Design the bar that holds a linear motor's cast coil blade under its carriage and blows air along it. Datum: the bar's face toward the magnets (x = 0, bar behind it), carriage middle (y = 0), blade mid-plane (z = 0).

The 12 mm blade runs in a 14 mm slot. Its six coils are centred at y = -161 to 119, 56 apart. Thrust reaches 2,830 N along y. A circuit board's tab, 36 wide and 1.6 thick, must come out at the back at y = -13. It carries the terminal of the 330 V motor lead, whose earth ring needs an M4 thread beside it in the bar's back.

The carriage is at z = 28, less a shim of 0.3 to 0.91. It has M6 clearance holes at x = 20, y = ±40, ±90, ±140, and, for 8 mm dowels, a hole at y = -115 and a slot along y at y = 115. Below, the base rises to z = -16. A sensor board, 38 long, screws on at y = 175, its top at z = 2, with M3 at x = 12, y = 163 and 187. Air comes at 3 bar through a G1/8 fitting. 60 a year.

Thrust must not rely on glue alone. The blade's epoxy is cast into a groove 318 mm long, 7 high and 13 deep with closed ends. If one end took all 2,830 N, the pressure would be 2,830/(7 × 13) = 31 MPa. A 44 mm wide port continues through the back for the board's tab.

Two 5 mm galleries run above and below the groove with 2 mm walls to it. Each feeds six 1 mm nozzles, one per coil, at z = ±6.8, in line with the air gaps. A cross hole joins the galleries, and threaded plugs close the drilled ends.

The section is 30 mm wide and 40.4 high, which leaves 3 mm over the base. The end over the sensor board is cut away up to z = 2.

Aluminium is light and carries heat from the blade. The bar is milled all round, the galleries are gun-drilled, and it is anodised. That film insulates, so the M4 earth thread and the seat round it are masked and stay bare. So are the six M6 threads in the top, as their screws earth the carriage through the bar.

The model, in CadQuery:

```python
"""Coil bar. Carries the blade; air from its galleries runs along both faces of the blade into the air gaps, then purges the stage.

The brief's datum lies at x = 80, y = 0, z = 42 here."""

import cadquery as cq


def row(n, pitch):
    """n places about zero."""
    return [(k - (n - 1) / 2) * pitch for k in range(n)]


G18 = 9.728  # pipe thread G1/8
PITCH = {3: 0.5, 4: 0.7, 5: 0.8, 6: 1, 8: 1.25, G18: 0.907}
BAR_TAP = 15
PLUG_TAP = 8
AIR_TAP = 8
M4_TAP = 10
BOARD_TAP = 8
DOWEL_D = 8
DOWEL_L = 20
DOWEL_PILOT = 7.8
DOWEL_DEPTH = DOWEL_L / 2
FLOOR_Z = 16
DECK_Z = 34
BLOCK_H = 36
SADDLE_Z = DECK_Z + BLOCK_H
POLE = 42
YOKE_T = 12
SPACER_H = 28
MOTOR_Z = FLOOR_Z + YOKE_T + SPACER_H / 2
BLADE_Y = -21
COIL_YS = [BLADE_Y + y for y in row(6, POLE * 4 / 3)]
BAR_X, BAR_W, BAR_L, BAR_Z = 80, 30, 388, 29
BAR_BACK = BAR_X + BAR_W
TONGUE_W, TONGUE_L, TONGUE_T = 13, 318, 7
BAR_SCREWS = [(BAR_X + 20, y) for y in (-140, -90, -40, 40, 90, 140)]
BAR_DOWELS = [(BAR_X + 20, y) for y in row(2, 230)]
SHIM_T = 0.61
BAR_TOP = SADDLE_Z - SHIM_T
EARTH_Y, EARTH_Z = -50, 58  # beside the terminal, where a key reaches the screw
TAB_Y = -13
PORT_W = 44
GALLERY_X, GALLERY_D, GALLERY_ZS, CROSS_Y = BAR_X + 7, 5, [MOTOR_Z + z for z in row(2, 16)], 144
GALLERY_L = BAR_L / 2 + CROSS_Y + GALLERY_D / 2
NOZZLE_D, NOZZLE_ZS = 1, [MOTOR_Z + z for z in row(2, 13.6)]
AIR_Y = 22
AIR_Z = GALLERY_ZS[1]
BOARD_L = 38
BOARD_Y = COIL_YS[-1] + POLE * 4 / 3
BOARD_SEAT = MOTOR_Z + 2
REBATE_Y = BOARD_Y - BOARD_L / 2 - 2
BOARD_SCREWS = [(BAR_X + 12, BOARD_Y + y) for y in row(2, 24)]
DOWN = (0, 0, -1)


def core(m):
    """Tap drill."""
    return round(m - PITCH[m] + 0.01, 1)


def drilled(m, depth):
    """Depth of the tap drill under a blind thread."""
    return depth + 3 * PITCH[m]


def hole(body, points, way, d, depth):
    """Blind holes that start at points and run along way."""
    drills = [cq.Solid.makeCylinder(d / 2, depth, cq.Vector(*p), cq.Vector(*way)) for p in points]
    return body.cut(cq.Workplane().newObject(drills))


def tapped(body, points, way, m, depth):
    """Blind threads that start at points and run along way."""
    body = hole(body, points, way, m, depth)
    return hole(body, points, way, core(m), drilled(m, depth))


def reamed(body, points, way, d):
    """Blind dowel holes that start at points and run along way."""
    body = hole(body, points, way, d, DOWEL_DEPTH)
    return hole(body, points, way, DOWEL_PILOT, DOWEL_DEPTH + 1)


def level(points, z):
    return [(x, y, z) for x, y in points]


def bar_hollow():
    """The bar's hollow: a groove whose closed ends take the thrust, and a port for the link board's tab."""
    groove = (
        cq.Workplane("YZ", origin=(BAR_X, BLADE_Y, MOTOR_Z))
        .slot2D(TONGUE_L, TONGUE_T)
        .extrude(TONGUE_W)
    )
    port = (
        cq.Workplane("YZ", origin=(BAR_X, TAB_Y, MOTOR_Z))
        .slot2D(PORT_W, TONGUE_T)
        .extrude(BAR_W)
    )
    return groove.union(port)


tongue = bar_hollow()
rebate = cq.Workplane("XY", origin=(BAR_X, REBATE_Y, BAR_Z)).box(
    BAR_W, BAR_L, BOARD_SEAT - BAR_Z, centered=False
)
bar = (
    cq.Workplane("XY", origin=(BAR_X, 0, BAR_Z))
    .box(BAR_W, BAR_L, BAR_TOP - BAR_Z, centered=(False, True, False))
    .cut(tongue)
    .cut(rebate)
)

galleries = [(GALLERY_X, -BAR_L / 2, z) for z in GALLERY_ZS]
bar = hole(bar, galleries, (0, 1, 0), GALLERY_D, GALLERY_L)
bar = tapped(bar, galleries, (0, 1, 0), 6, PLUG_TAP)

cross = [(GALLERY_X, CROSS_Y, BAR_TOP)]  # joins the galleries
bar = hole(bar, cross, DOWN, GALLERY_D, BAR_TOP - GALLERY_ZS[0])
bar = tapped(bar, cross, DOWN, 6, PLUG_TAP)

nozzles = [(BAR_X, y, z) for y in COIL_YS for z in NOZZLE_ZS]
bar = hole(bar, nozzles, (1, 0, 0), NOZZLE_D, GALLERY_X - BAR_X)

air = [(BAR_BACK, AIR_Y, AIR_Z)]
bar = hole(bar, air, (-1, 0, 0), GALLERY_D, BAR_BACK - GALLERY_X)
bar = tapped(bar, air, (-1, 0, 0), G18, AIR_TAP)

bar = tapped(bar, [(BAR_BACK, EARTH_Y, EARTH_Z)], (-1, 0, 0), 4, M4_TAP)
bar = tapped(bar, level(BAR_SCREWS, BAR_TOP), DOWN, 6, BAR_TAP)
bar = reamed(bar, level(BAR_DOWELS, BAR_TOP), DOWN, DOWEL_D)
bar = tapped(bar, level(BOARD_SCREWS, BOARD_SEAT), (0, 0, 1), 3, BOARD_TAP)

result = bar
```
